- Job: carries one edge of a fabric bellows that slides along a granite bed 1650 long and keeps dust off its guide.
- Datum: the top edge of the granite wall beside the guide; depths are measured down, distances out from the wall.
- The bellows' underside runs 20 down. Its edge is 1 off the wall, and it has no frames, so it would sag without support.
- The wall has five M4 threads, 33 down, at 380 pitch. The first is 65 from the end.
- A leg of the moving bridge passes 10 off the wall, along the full length.
- Load: the bellows' own weight, about 0.5 kg in all, and its rubbing.
- 300 a year. Dusty air, no liquid.

The bellows needs a smooth, straight shelf along the whole bed, in a gap of only 10. An angle with a 7 wide top fits. The fabric rests on about 6 of it, and 3 stays free to the passing leg.

The upright is 20 high, so the holes sit 13 below the shelf, clear of the bellows. Both legs are 2 thick. The load is a few newtons, so the section only has to stay straight between screws 380 apart, and the upright sees to that.

It is an extrusion in 6063, sawn to 1648, 1 short at each end of the granite. Extruding gives a sliding face without seams. The five holes are 5.5 for M4 screws, which allows for threads that sit slightly off in the stone. It is left bare.

The part in CadQuery (millimetres):

```python
"""Bellows ledge. x = 0 is the wall's face, and z = 0 the shelf's top, 20 below the wall's top edge; y runs along the bed from the granite's end."""

import cadquery as cq

TABLE_L = 1650
LEDGE_W = 7
LEDGE_H = 20
LEDGE_T = 2
LEDGE_PITCH = 380

LEDGE_SCREWS = [(TABLE_L / 2 + k * LEDGE_PITCH, 7 - LEDGE_H) for k in range(-2, 3)]
LEDGE = [(0, 0), (LEDGE_W, 0), (LEDGE_W, -LEDGE_T), (LEDGE_T, -LEDGE_T), (LEDGE_T, -LEDGE_H), (0, -LEDGE_H)]

ledge = (
    cq.Workplane("XZ", origin=(0, TABLE_L - 1, 0))  # sketches in (x, z), extruded toward the front
    .polyline(LEDGE)
    .close()
    .extrude(TABLE_L - 2)
)
screw_holes = cq.Workplane("YZ").pushPoints(LEDGE_SCREWS).circle(5.5 / 2).extrude(LEDGE_T)

result = ledge.cut(screw_holes)
```
